This is the moving front of a round robot vacuum cleaner. It gives 4 mm backward or 2.6 mm sideways when it meets furniture. Heights are from the floor; x is sideways and y forward from the robot's axis.

- Body to match: radius 165 at height 18.5, leaning in 2 degrees.
- Fixed top cover: 80.5 high on the axis, domed to radius 4,500. Its front edge is an arc of radius 123.5 about y = 10; near the sides it goes over into straight edges that fall back at 15 degrees to y = 2 at x = ±165. A ledge 1.9 lower runs on under the bumper.
- Strip below, at 15.8. Its posts end at 68, at (±68, 130) and (±149, 25), with 2.9 mm screws from below.
- Chassis wall behind: radius 157.5 about y = -1.5, top at 58.
- Infrared lens, 18.5 across, at y = 154; its flange needs a seat at height 83. Its board's top is at 74.2, with 2.2 mm screws at (±14.5, 152.5).

Blow: 3.6 kg at 0.3 m/s. 50,000 a year.

The bumper must slide over the fixed ledge, so its top stands 2.8 mm above the line of the cover. With a 2.5 mm wall its underside then clears the ledge by 2.2 mm. On the centre line the gap to the cover's front edge is about 5.7 mm, which leaves 1.7 at full travel.

I mould it in ABS as one shell, open below and behind, so that the core draws straight down. An oval nose, 44 x 28.5 mm, swells from the front to give the lens its seat and blends in with 5 mm radii. Four bosses meet the strip's posts, and two more carry the lens's board.

The nose's hollow narrows all the way up, so that it lets go of the core: fore and aft it measures 23.5 mm at height 78.7 and 23.2 at 80.8. An inset that shrank evenly toward the top would make it 23.9 there, an undercut of 0.2 at front and rear. So the inset shrinks slowly at first, which also makes the front wall there about 2.45 mm thick instead of 2.1.

Two ribs at x = ±40 run 0.2 mm above the chassis wall, and two small pads near the rear ends run over the ledge. They keep the shell level when someone presses on it.

The blow is ½ x 3.6 x 0.3² = 0.16 J. Heels at the two ribs meet the chassis wall just after the 4 mm of travel, so the posts don't take a hard knock alone.

CAD program (CadQuery, mm):

```python
"""Bumper."""

import math
import cadquery as cq

DRAFT = 0.5
WALL = 2.5
SCREW, SMALL_SCREW = 2.9, 2.2  # tapping screws
PILOT = {SCREW: 2.3, SMALL_SCREW: 1.75}
BOSS = {SCREW: 6.2, SMALL_SCREW: 5.0}
SIDES = (-1, 1)  # left, right
BODY_R, HEIGHT = 165, 91
SEAM_Z = 18.5
WALL_LEAN, EDGE_R = 2, 8
CROWN_Z, CROWN_R = 80.5, 4500
FACE_T = 1.8
BROW_Y, BROW_R = 10, 123.5  # front edge of the fixed top cover
BROW_END_Y, BROW_SWEEP = 2, 15  # where that edge meets the side wall, and its sweep in degrees
SMALL_BOARD_T = 1.2
BUMP, BUMPER_GAP, BUMPER_LIFT = 4, 4.5, 2.8
NOSE_Y, NOSE, NOSE_Z, NOSE_BLEND = 153.5, (44, 28.5), 85.5, 5
EYE_Y = 154
EYE_D = 19
EYE_BOARD_Z = 73
EYE_SCREW_X = 14.5
STRIP_Z = 15.8
STRIP_POSTS = [(s * x, y) for x, y in ((68, 130), (149, 25)) for s in SIDES]
STRIP_SEAT_Z = 68
RUNNER_X, RUNNER_Y, SLIDER_AT = 40, 156, (143, 15.6)
FRONT_Y, FRONT_R, FRONT_WALL_Z = -1.5, 159, 58
COVER_Z = 9.5


def tan(degrees):
    return math.tan(math.radians(degrees))


def cos(degrees):
    return math.cos(math.radians(degrees))


def crown(r, inset=0.0):
    """Height of the domed top at radius r."""
    return CROWN_Z - CROWN_R + math.sqrt((CROWN_R - inset) ** 2 - r * r)


def polar(center, r, degrees):
    """The point at an angle on a circle."""
    a = math.radians(degrees)
    return (center[0] + r * math.cos(a), center[1] + r * math.sin(a))


def oval(size, y, z, grow=0.0):
    return cq.Wire.makeEllipse(
        size[0] / 2 + grow,
        size[1] / 2 + grow,
        cq.Vector(0, y, z),
        cq.Vector(0, 0, 1),
        cq.Vector(1, 0, 0),
    )


def turned(*profile):
    """A solid of revolution about z from (r, z) corners."""
    return cq.Workplane("XZ").polyline(profile).close().revolve(360, (0, 0, 0), (0, 1, 0))


def bore(d, z0, z1, lean=0.0, lead=0.3):
    """A hole with a lead-in at z0."""
    way = math.copysign(lead, z1 - z0)
    return turned((0, z0), (d / 2 + lead, z0), (d / 2, z0 + way), (d / 2 - abs(z1 - z0 - way) * tan(lean), z1), (0, z1))


def bosses(body, places, root, top, depth, screw=SCREW):
    """Screw bosses from root to top, cored from the top."""
    r = BOSS[screw] / 2
    boss = turned((0, root), (r + abs(top - root) * tan(DRAFT), root), (r, top), (0, top))
    core = bore(PILOT[screw], top, top + math.copysign(depth, root - top), DRAFT)
    for x, y in places:
        body = body.union(boss.translate((x, y, 0))).cut(core.translate((x, y, 0)))
    return body


def skin(inset=0.0, lift=0.0, foot=0.0):
    """The body of revolution that all outer covers are cut from."""
    edge_r = EDGE_R - inset
    crown_r = CROWN_R - inset
    crown_z = CROWN_Z + lift - CROWN_R  # centre of the dome

    # centre of the rounded edge, touching both wall and dome
    t = tan(WALL_LEAN)
    a = BODY_R - inset - (crown_z - SEAM_Z) * t - edge_r / cos(WALL_LEAN)
    k = 1 + t * t
    u = (a * t + math.sqrt((a * t) ** 2 - k * (a * a - (crown_r - edge_r) ** 2))) / k
    center = (a - u * t, crown_z + u)
    end = math.degrees(math.atan2(u, center[0]))

    rim = polar(center, edge_r, end)
    half = rim[0] / 2
    return (
        cq.Workplane("XZ")
        .moveTo(0, foot)
        .lineTo(BODY_R - inset - (foot - SEAM_Z) * t, foot)
        .lineTo(*polar(center, edge_r, WALL_LEAN))
        .threePointArc(polar(center, edge_r, (WALL_LEAN + end) / 2), rim)
        .threePointArc((half, crown_z + math.sqrt(crown_r**2 - half**2)), (0, crown_z + crown_r))
        .close()
        .revolve(360, (0, 0, 0), (0, 1, 0))
        .rotate((0, 0, 0), (0, 0, 1), -90)
    )


def brow(z, shift=0.0, grow=0.0, shrink=0.0):
    """Outline at height z of all that lies behind the top cover's front edge."""
    far, blend = BODY_R + 15, 6
    mid_y = BROW_Y + shift
    t = tan(BROW_SWEEP)

    # centre of the blend between the round front and the swept edge
    b = BROW_END_Y - BROW_Y + BODY_R * t + blend / cos(BROW_SWEEP)
    k = 1 + t * t
    x = (b * t + math.sqrt((b * t) ** 2 - k * (b * b - (BROW_R + grow + blend) ** 2))) / k
    y = b - x * t
    center = (x, mid_y + y)
    a0, a1 = 270 - BROW_SWEEP, 180 + math.degrees(math.atan2(y, x))
    p0, p1, p2 = [polar(center, blend + shrink, a) for a in (a0, (a0 + a1) / 2, a1)]

    end_y = BROW_END_Y + shift + (BODY_R - far) * t - shrink / cos(BROW_SWEEP)
    return (
        cq.Workplane("XY", origin=(0, 0, z))
        .moveTo(-far, -far)
        .lineTo(far, -far)
        .lineTo(far, end_y)
        .lineTo(*p0)
        .threePointArc(p1, p2)
        .threePointArc((0, mid_y + BROW_R + grow - shrink), (-p2[0], p2[1]))
        .threePointArc((-p1[0], p1[1]), (-p0[0], p0[1]))
        .lineTo(-far, end_y)
        .close()
        .val()
    )


def nose(inset=0.0):
    """The swelling that carries the infrared lens, and runs on down the front."""
    shoulder = crown(NOSE_Y) + BUMPER_LIFT - 2
    rows = [(shoulder, 0, 0), (shoulder + 3, 1.6, 0.3), (shoulder + 5.6, 5.2, 1.2), (NOSE_Z, 10, 3)]
    sections = [
        oval((NOSE[0] - 2 * dx, NOSE[1] - 2 * dy), NOSE_Y, z - inset * k / 3, -inset * (1 - k * k / 15))
        for k, (z, dx, dy) in enumerate(rows)
    ]  # the hollow narrows all the way up, to let go of the core
    upper = cq.Solid.makeLoft(sections)
    lower = cq.Solid.makeLoft([oval(NOSE, NOSE_Y, STRIP_Z, 0.6 - inset), sections[0]])
    return cq.Workplane(obj=upper).union(cq.Workplane(obj=lower))


def bumper_cutback():
    shift, grow = BUMPER_GAP + 1.1, 0.2
    top = brow(HEIGHT, shift, grow)
    bottom = brow(COVER_Z, shift, grow, (HEIGHT - COVER_Z) * tan(DRAFT))
    return cq.Workplane(obj=cq.Solid.makeLoft([top, bottom], True))


bumper = skin(lift=BUMPER_LIFT, foot=STRIP_Z).union(nose())
# blend the nose into the dome, its rounded edge and the side wall
bumper = (
    bumper.faces("%CONE or %TORUS or %SPHERE")
    .edges("not (%CIRCLE or %LINE)")
    .fillet(NOSE_BLEND)
)
bumper = bumper.cut(skin(WALL, lift=BUMPER_LIFT)).cut(nose(WALL)).cut(bumper_cutback())

rib_limit = skin(WALL - 0.8, lift=BUMPER_LIFT)
heel = FRONT_Y + math.sqrt((FRONT_R - 1.75) ** 2 - (RUNNER_X - 0.7) ** 2) + BUMP + 0.1  # takes a hard knock to that wall
slider_top = crown(math.hypot(*SLIDER_AT)) + 0.8
slider_foot = crown(SLIDER_AT[0] - 2, FACE_T) + 0.1
for s in SIDES:  # it slides on the chassis' wall by two ribs, and on the top cover's ledge by two pads
    runner = (
        cq.Workplane("XY", origin=(s * RUNNER_X, RUNNER_Y, CROWN_Z))
        .rect(1.8, 20)
        .extrude(FRONT_WALL_Z + 0.2 - CROWN_Z, taper=DRAFT)
        .intersect(rib_limit)
    )
    stop = (
        cq.Workplane("XY", origin=(s * RUNNER_X, (heel + BODY_R) / 2, FRONT_WALL_Z + 1))
        .rect(1.4, BODY_R - heel)
        .extrude(-9, taper=DRAFT)
        .intersect(rib_limit)
    )
    slider = (
        cq.Workplane("XY", origin=(s * SLIDER_AT[0], SLIDER_AT[1], slider_foot))
        .rect(5, 1.6)
        .extrude(slider_top - slider_foot)
    )
    bumper = bumper.union(runner).union(stop).union(slider)

eye_z = NOSE_Z - WALL - 0.1
bumper = bumper.cut(
    cq.Workplane("XY", origin=(0, EYE_Y, eye_z)).circle((EYE_D - 0.2) / 2).extrude(HEIGHT - eye_z)
)
for place in STRIP_POSTS:
    under = crown(math.hypot(*place), WALL) + BUMPER_LIFT
    bumper = bosses(bumper, [place], under + 0.8, STRIP_SEAT_Z, under - STRIP_SEAT_Z - 0.2)
bumper = bosses(
    bumper,
    [(s * EYE_SCREW_X, NOSE_Y - 1) for s in SIDES],
    NOSE_Z - 2.4,
    EYE_BOARD_Z + SMALL_BOARD_T,
    7.5,
    SMALL_SCREW,
)

result = bumper
```
